- Sliding jaw with finger for a robot gripper; 15 mm travel, two per gripper, 800 a year.
- Datum: centre of the housing's rear face; x left and outward, y forward, z up; jaw closed (mm).
- Guide: two strips of crossed 4.5 mm rollers at y 75, z 7.25 and 18.25. Each strip is 73 long and moves 7.5 relative to the jaw; a crept strip must be reset.
- Housing: open from x −55 to 55 in front of y 69; behind that only a pocket, x −45 to 45, |z| up to 18.5, back to y 53.
- Drive: 8 mm pin at x 14.5, z 5 to 15, wandering from y 58.5 to 59.7.
- Keep clear: centre rail, |z| up to 6.75, to y 81, and its screw heads, |x| 47 to 54, |z| up to 3.5, to y 85; outer rail, from z 18.75 up, to y 81; the other jaw's slide, z −7.75 to −17.75, to y 87.5.
- Finger: centred on z 0, inner face at x 12.5. Jaw tips take two M6 screws along x, 20 apart.
- Load: 767 N along x, up to y 172.

The load acts 113.5 mm ahead of the drive pin, a couple of 87 N m, so the slide is nearly as long as its travel allows: 91 mm. It is 10 mm thick, with a ground vee groove above and below. Holes near its ends take spring pins that push a crept roller strip back.

A slotted lug reaches back to the drive pin. The slot runs along y, so the pin can wander.

The finger lies lower than the slide, so the slide steps down into it in front of the centre rail. This root is the weak place. It gets a 4 mm radius at the step and 5.5 mm beside the finger. The finger is 13 × 19 mm and sees 767 × 79 / 535 = 113 MPa. The neck that joins it to the slide is worse off: it is about 8.8 × 22 mm, and the load twists it. That makes 767 × 86 / 440 = 150 MPa of shear, as hard on the steel as 260 MPa of tension. The 1 mm corner under the slide may add half as much again; the hardened core yields near 600 MPa, so it holds.

Rollers need a hard surface and threads a tough one. 16MnCr5 gives both: milled, then case-hardened 0.8 mm deep on slide, lug and root only.

The model, in build123d:

```python
"""Jaw, closed. Origin, x and z are the brief's; y runs the other way, so the finger points to -y."""

import math
from build123d import *

EDGE = 0.4  # lead-in of holes, and broken edges
STROKE = 15  # of the jaw
ARM = 22  # x of the drive pin at mid-stroke
JAW_PIN_X = ARM - STROKE / 2
FORK_PLAY, FORK_LEAD = 0.04, 0.6
JAW_PIN_D = 8
GUIDE_Y, INNER_Z, OUTER_Z, GUIDE_GAP = -75, 7.25, 18.25, 1  # the rollers' lines, and the gap between jaw and rail
ROLLER_D = 4.5
ROLLER_PITCH = 6.5
ROLLERS = 11
CAGE_END = 4
CAGE_L = (ROLLERS - 1) * ROLLER_PITCH + 2 * CAGE_END
ROLLER_PLAY = 0.02  # as drawn; it is taken up when the guide is set
VEE = (ROLLER_D + ROLLER_PLAY) / math.sqrt(2)  # from the rollers' line to a groove's apex
VEE_RELIEF_W, VEE_RELIEF = 1, 0.3
STOP_D = 3
STOP_SPARE = 0.5  # between a cage and its stop at each end of the stroke
STOP_PITCH = CAGE_L + STROKE / 2 + 2 * STOP_SPARE + STOP_D
FINGER_X, FINGER_W, FINGER_H, FINGER_TIP_Y = 12.5, 13, 19, -147
TOOL_M, TOOL_Y = 6, (-138.5, -118.5)  # ISO 261 M6, for the user's jaw tips, which close the gap to the work
SLIDE_L, SLIDE_REAR_Y, SLIDE_FRONT_Y, TAIL_Y = 91, -69.5, -87.5, -84.5
SLIDE_X, SLIDE_LOW, SLIDE_HIGH = -STROKE / 2, INNER_Z + GUIDE_GAP / 2, OUTER_Z - GUIDE_GAP / 2
SLIDE_ENDS, SLIDE_Z = (SLIDE_X - SLIDE_L / 2, SLIDE_X + SLIDE_L / 2), (INNER_Z + OUTER_Z) / 2
STOP_X = (SLIDE_X - STOP_PITCH / 2, SLIDE_X + STOP_PITCH / 2)
LUG_W, LUG_Y, LUG_HIGH, LUG_R, LUG_SLOT_Y = 22, -55, 14.5, 3, -60.5  # the slotted lug for the jaw pin
FINGER_ROOT_R, STEP_R, JAW_R = 5.5, 4, 1  # beside the finger, from its top up to the slide, and in the other inside corners
HEEL_Y, STEP_Y, ROOT_Y = -82, -89, -98  # the finger's heel in front of the centre rail, the slide's end on the finger, and where its broken edges begin
HEEL_X = (FINGER_X - FINGER_ROOT_R, FINGER_X + FINGER_W + FINGER_ROOT_R)
NOTCH_Y, NOTCH_Z = -88.5, -7  # clears the other jaw's slide


def turned(outline):
    """A solid of revolution about Z through points (diameter, z)."""
    with BuildPart(mode=Mode.PRIVATE) as piece:
        with BuildSketch(Plane.XZ) as half:
            Polygon(*[(d / 2, z) for d, z in outline], align=None)
        revolve(half.sketch, axis=Axis.Z)
    return piece.part


def through(d, length, lead=EDGE):
    """A hole from z = 0 down, with a lead-in at both ends."""
    return turned([(0, 0), (d + 2 * lead, 0), (d, -lead), (d, lead - length), (d + 2 * lead, -length), (0, -length)])


def bore_at(tool, places, outward):
    """Cuts the tool at each place, its Z pointing out of the face."""
    with Locations(*[Plane(origin=p, z_dir=outward) for p in places]):
        add(tool, mode=Mode.SUBTRACT)


def vee_outline(line, way):
    """A roller groove as (y, z), anticlockwise: from the rollers' line at that height, cut upward (1) or downward (-1)."""
    half = [(VEE, 0), (VEE_RELIEF_W / 2, VEE - VEE_RELIEF_W / 2), (VEE_RELIEF_W / 2, VEE + VEE_RELIEF)]
    return [(GUIDE_Y + u, line + way * v) for u, v in half + [(-u, v) for u, v in half[::-1]]][::way]


def jaw_outline(play=FORK_PLAY):
    """The slide with its lug, and the finger."""
    (tail, nose), inner, outer = SLIDE_ENDS, FINGER_X, FINGER_X + FINGER_W
    with BuildSketch(mode=Mode.PRIVATE) as outline:
        Polygon((tail, SLIDE_REAR_Y), (tail, TAIL_Y), (SLIDE_X, SLIDE_FRONT_Y), (inner, SLIDE_FRONT_Y), (inner, FINGER_TIP_Y),
                (outer, FINGER_TIP_Y), (outer, SLIDE_FRONT_Y), (nose, SLIDE_FRONT_Y), (nose, SLIDE_REAR_Y), align=None)
        fillet(outline.vertices().filter_by(lambda v: v.Y > ROOT_Y and HEEL_X[0] < v.X < HEEL_X[1]), FINGER_ROOT_R)
        chamfer(outline.vertices().group_by(Axis.Y)[0], EDGE)
        with Locations((JAW_PIN_X, SLIDE_REAR_Y)):
            Rectangle(LUG_W, LUG_Y - SLIDE_REAR_Y, align=(Align.CENTER, Align.MIN))
        fillet(outline.vertices().filter_by(lambda v: v.Y > GUIDE_Y and abs(v.X - JAW_PIN_X) < LUG_W), LUG_R)
        with Locations((JAW_PIN_X, LUG_Y)):
            SlotCenterToCenter(2 * (LUG_Y - LUG_SLOT_Y), JAW_PIN_D + play, rotation=90, mode=Mode.SUBTRACT)
        chamfer(outline.vertices().group_by(Axis.Y)[-1].sort_by(Axis.X)[1:3], FORK_LEAD + (FORK_PLAY - play) / 2)
    return outline.sketch


half, far = FINGER_H / 2, 2 * SLIDE_L
with BuildPart() as jaw:
    extrude(Plane.XY.offset(-half) * jaw_outline(), amount=half + SLIDE_HIGH, dir=(0, 0, 1))
    with BuildPart(mode=Mode.PRIVATE) as under:  # room for the centre rail: under the slide only the finger's heel stands
        with BuildSketch(Plane.XY.offset(SLIDE_LOW)) as plan:
            Rectangle(far, 2 * far)
            with Locations((HEEL_X[0], HEEL_Y)):
                RectangleRounded(HEEL_X[1] - HEEL_X[0], SLIDE_L, JAW_R, align=(Align.MIN, Align.MAX), mode=Mode.SUBTRACT)
        extrude(plan.sketch, amount=-FINGER_H)
        fillet(under.faces().sort_by(Axis.Z)[-1].inner_wires()[0].edges(), JAW_R)
    add(under.part, mode=Mode.SUBTRACT)
    with BuildSketch(Plane.YZ):  # steps to the finger, to the lug and for the other slide, and a roller groove in each side
        for corner, r, align in (((STEP_Y, half), STEP_R, (Align.MAX, Align.MIN)), ((SLIDE_REAR_Y, LUG_HIGH), JAW_R, Align.MIN), ((NOTCH_Y, NOTCH_Z), JAW_R, (Align.MIN, Align.MAX))):
            with Locations(corner):
                RectangleRounded(SLIDE_L, FINGER_H, r, align=align)
        Polygon(*vee_outline(INNER_Z, 1), align=None)
        Polygon(*vee_outline(OUTER_Z, -1), align=None)
    extrude(amount=SLIDE_L, both=True, mode=Mode.SUBTRACT)
    with BuildPart(mode=Mode.PRIVATE) as finger:
        with Locations((FINGER_X, FINGER_TIP_Y, 0)):
            Box(FINGER_W, SLIDE_L, FINGER_H, align=(Align.MIN, Align.MIN, Align.CENTER))
        chamfer(finger.edges(), EDGE)
        split(bisect_by=Plane.XZ.offset(-ROOT_Y))
    split(bisect_by=Plane.XZ.offset(-ROOT_Y), keep=Keep.BOTTOM)
    add(finger.part)
    bore_at(through(TOOL_M, FINGER_W, EDGE / 2), [(FINGER_X + FINGER_W, y, 0) for y in TOOL_Y], (1, 0, 0))
    with Locations(*[(x, GUIDE_Y, SLIDE_Z) for x in STOP_X]):
        Hole(STOP_D / 2)

result = jaw.part
```
